- Last gear and output shaft of a micro servo; 200,000 a year.
- Datum: its lower face, z up.
- Driving pinion: 8 teeth, module 0.35, 20°, shift +0.22, tip 3.68, root 2.24; 5.9 away; full teeth to z = 3.55. Ratio 3.125.
- Potentiometer shaft from below: 1.3 dia, end z = 3.3, flat leaving 1.05 from z = 1.6, facing the neutral direction at mid-travel. It must turn without play and takes the push of fitting a horn.
- Bearing: bore 4.06, z = 3.15 to 4.75, in a collar 6.2 dia; ceiling beyond it z = 3.75.
- Fixed stop rib: radius 2.15 to 3.1, z = 1.65 to 3.15, from 110° to 250° off the neutral direction. Limit travel to ±95°.
- Horn: 20-tooth spline, 3.95 dia, 1.7 self-tapping screw. Shaft top below z = 9.1.
- Room radius: 4.9.
- Stall 98 mN·m.

Wheel, journal and spline are one acetal moulding, so no joint has to pass 98 mN·m.

A ratio of 3.125 against 8 teeth gives 25. Stall puts 98 / 4.47 = 22 N on them, so the wheel is 3.65 mm thick and uses nearly all the pinion's length.

That height overlaps the bearing collar and the stop. A groove 6.5 mm across, sunk in the wheel's top, makes room for both. What stays standing in it is a 30° lug, which meets the rib's ends at 95° each way.

The lower bore is 1.29 mm and grips the round part of the potentiometer shaft. Higher up it turns D-shaped, and two crush ribs press on the flat to take out play. The bore ends at 3.3 mm on a web 0.8 mm thick, which seats on the shaft's end and passes on the push of a horn.

Above the web a 1.3 mm hole, 3.65 mm deep, takes the horn screw. The spline is 2.6 mm long, with a chamfer to start the horn.

The part in FreeCAD (millimetres):

```python
"""Output gear. Last wheel, journal and spline in one; z = 0 under the wheel."""

import math
import FreeCAD as App
import Part
from FreeCAD import Vector

BASE_H, MIDDLE_H, COVER_H, TURRET_H = 4.0, 9.3, 5.1, 3.0
FLOOR = 1.0
BOTTOM_SEAM = BASE_H
TOP_SEAM = BOTTOM_SEAM + MIDDLE_H
ROOF = TOP_SEAM + COVER_H
TURRET_TOP = ROOF + TURRET_H
CEILING = TURRET_TOP - FLOOR
DECK_SINK = 0.7  # the deck is a tray, in which the first wheel lies
DECK_TOP = TOP_SEAM - DECK_SINK
LEAD_IN = 0.3
LEAD_IN_W = 0.2
PIN_PRESS = 0.01
CRUSH = 0.1
KEY_RIB_R = 0.15
INSIDE_R = 0.2
PRESSURE_ANGLE = 20
OUTPUT_WHEEL = (0.35, 25, 0.04, 9.42, 7.98)  # module, count, shift, tip_d, root_d
END_PLAY = 0.05
WHEEL_GAP = 0.3
OUTPUT_GAP = 0.2
WHEEL_1_T, WHEEL_2_T, WHEEL_3_T, OUTPUT_WHEEL_T = 0.8, 0.8, 1.45, 3.65
GATE_WELL_X, GATE_WELL_D, GATE_WELL_H = 2.6, 1.2, 0.3  # under each wheel; the gate's stub stays inside it
PIN_BOSS_H = 0.15
GEAR_1_Z = DECK_TOP + PIN_BOSS_H + END_PLAY
GEAR_2_Z = GEAR_1_Z + WHEEL_1_T + WHEEL_GAP
GEAR_3_Z = GEAR_2_Z + WHEEL_2_T + WHEEL_GAP
OUTPUT_Z = GEAR_3_Z + WHEEL_3_T + OUTPUT_GAP
SHAFT_D, SHAFT_OUT, SHAFT_CHAMFER = 4.0, 3.0, 0.3
SPLINE_TEETH, SPLINE_D, SPLINE_ROOT_D, SPLINE_L = 20, 3.95, 3.65, 2.6
HORN_SCREW_HOLE_D, SEAT_WEB = 1.3, 0.8  # the web under the hole seats on the end of the potentiometer's shaft
COLLAR_H = 0.6  # lengthens the output bearing inside the turret
LUG_ANGLE, GROOVE_D, GROOVE_H, STOP_GAP = 30, 6.5, 2.2, 0.15  # collar and stop run in a groove of the last wheel
POT_SHAFT_D = 1.3
POT_FLAT = 1.05
POT_FLAT_L = 1.7
POT_ROUND_L = 1.6
POT_GRIP = POT_ROUND_L + POT_FLAT_L
UP, DOWN = Vector(0, 0, 1), Vector(0, 0, -1)


def polar(radius, angle, z=0):
    return Vector(radius * math.cos(angle), radius * math.sin(angle), z)


def crush_rib(radius, height):
    """A bead along a seat, which starts from a taper and yields to the part pressed past it."""
    taper = Part.makeCone(radius - CRUSH * 1.2, radius, height / 4)
    return taper.fuse(Part.makeCylinder(radius, height * 3 / 4, Vector(0, 0, height / 4)))


def mouth(diameter, z=0, direction=UP):
    """The lead-in of a small bore that runs from the given height."""
    return Part.makeCone(diameter / 2 + LEAD_IN_W, diameter / 2, LEAD_IN, Vector(0, 0, z), direction)


def gate_well():
    return Part.makeCone(GATE_WELL_D / 2, GATE_WELL_D / 2 - LEAD_IN_W, GATE_WELL_H, Vector(GATE_WELL_X, 0, 0))


def gear_outline(teeth, gap_at):
    """Involute teeth whose round roots run smoothly into both flanks, with the middle of a gap at the given angle."""
    module, count, shift, tip_d, root_d = teeth
    alpha, half_pitch = math.radians(PRESSURE_ANGLE), math.pi / count
    base_r = module * count / 2 * math.cos(alpha)
    half_tooth = (math.pi / 2 + 2 * shift * math.tan(alpha)) / count + math.tan(alpha) - alpha  # on the base circle

    def flank(roll):
        return base_r * math.hypot(1, roll), half_tooth - roll + math.atan(roll)

    def root_r(roll):
        """How deep a round root lies that meets the flank at this angle of roll."""
        turn = half_pitch - half_tooth + roll
        return base_r * (1 / math.cos(turn) - math.tan(turn) + roll)

    start = next(k / 1000 for k in range(1000) if root_r(k / 1000) >= root_d / 2)
    end = math.sqrt((tip_d / 2 / base_r) ** 2 - 1)
    points = [flank(start + (end - start) * share) for share in (0, 0.3, 0.5, 0.7, 0.85, 1)]
    up = [polar(r, -angle) for r, angle in points]
    down = [polar(r, angle) for r, angle in reversed(points)]
    rising, falling = Part.BSplineCurve(), Part.BSplineCurve()
    rising.interpolate(up)
    falling.interpolate(down)
    tip = Part.Arc(up[-1], Vector(tip_d / 2, 0, 0), down[0])
    root = Part.Arc(down[-1], polar(root_d / 2, half_pitch), polar(points[0][0], 2 * half_pitch - points[0][1]))
    tooth = [curve.toShape() for curve in (rising, tip, falling, root)]
    first = gap_at + 180 / count
    edges = [edge.rotated(Vector(0, 0, 0), UP, first + 360 * k / count) for k in range(count) for edge in tooth]
    return Part.Face(Part.Wire(edges))


top = TURRET_TOP + SHAFT_OUT - OUTPUT_Z
gear = gear_outline(OUTPUT_WHEEL, gap_at=180).extrude(Vector(0, 0, OUTPUT_WHEEL_T))

# Groove for the cover's stop; what it leaves standing is the lug, which passes under the bearing's collar
groove_z = OUTPUT_WHEEL_T - GROOVE_H
lug_top = CEILING - COLLAR_H - STOP_GAP - OUTPUT_Z
half_lug = math.radians(LUG_ANGLE / 2)
corner = Vector(0, 0, groove_z)
lug_outline = Part.makePolygon(
    [corner, polar(GROOVE_D, -half_lug, groove_z), polar(GROOVE_D, half_lug, groove_z), corner]
)
lug = Part.Face(lug_outline).extrude(Vector(0, 0, lug_top - groove_z))
groove = Part.makeCylinder(GROOVE_D / 2, GROOVE_H, Vector(0, 0, groove_z)).cut(lug)
gear = gear.cut(groove)
gear = gear.fuse(Part.makeCylinder(SHAFT_D / 2, top - SPLINE_L)).removeSplitter()
gear = gear.makeFillet(INSIDE_R, [e for e in gear.Edges if abs(e.CenterOfMass.z - groove_z) < 1e-4])

# Spline, with a lead-in for the horn
step, flank = math.pi / SPLINE_TEETH, (SPLINE_D + SPLINE_ROOT_D) / 4
spline_z = top - SPLINE_L
arcs = [
    Part.Arc(
        polar(flank, (k - 0.5) * step, spline_z),
        polar(d / 2, k * step, spline_z),
        polar(flank, (k + 0.5) * step, spline_z),
    ).toShape()
    for k, d in enumerate((SPLINE_D, SPLINE_ROOT_D) * SPLINE_TEETH)
]
gear = gear.fuse(Part.Face(Part.Wire(arcs)).extrude(Vector(0, 0, SPLINE_L)))
chamfer = Part.makePolygon([
    Vector(SHAFT_D / 2 - SHAFT_CHAMFER, 0, top),
    Vector(SHAFT_D / 2, 0, top - SHAFT_CHAMFER),
    Vector(SHAFT_D / 2, 0, top),
    Vector(SHAFT_D / 2 - SHAFT_CHAMFER, 0, top),
])
gear = gear.cut(Part.Face(chamfer).revolve(Vector(0, 0, 0), UP, 360))

# The blind bore grips the potentiometer's shaft on its round part and turns it by the flat, where two crush ribs take out the play
bore, step = POT_SHAFT_D - PIN_PRESS, POT_ROUND_L + OUTPUT_GAP
flat_x = POT_FLAT - POT_SHAFT_D / 2
pot_shaft = Part.makeCylinder(bore / 2, POT_GRIP)
pot_shaft = pot_shaft.cut(Part.makeBox(bore, bore, POT_GRIP - step, Vector(flat_x, -bore / 2, step)))
for y in (-POT_SHAFT_D / 4, POT_SHAFT_D / 4):
    rib = crush_rib(KEY_RIB_R, POT_GRIP - step)
    pot_shaft = pot_shaft.cut(rib.translated(Vector(flat_x + KEY_RIB_R - CRUSH, y, step)))
gear = gear.cut(pot_shaft).cut(mouth(bore)).cut(gate_well())

# The horn screw enters from above
gear = gear.cut(Part.makeCylinder(HORN_SCREW_HOLE_D / 2, top - POT_GRIP - SEAT_WEB, Vector(0, 0, top), DOWN))
gear = gear.cut(mouth(HORN_SCREW_HOLE_D, top, DOWN))

result = gear
Part.show(result)
```
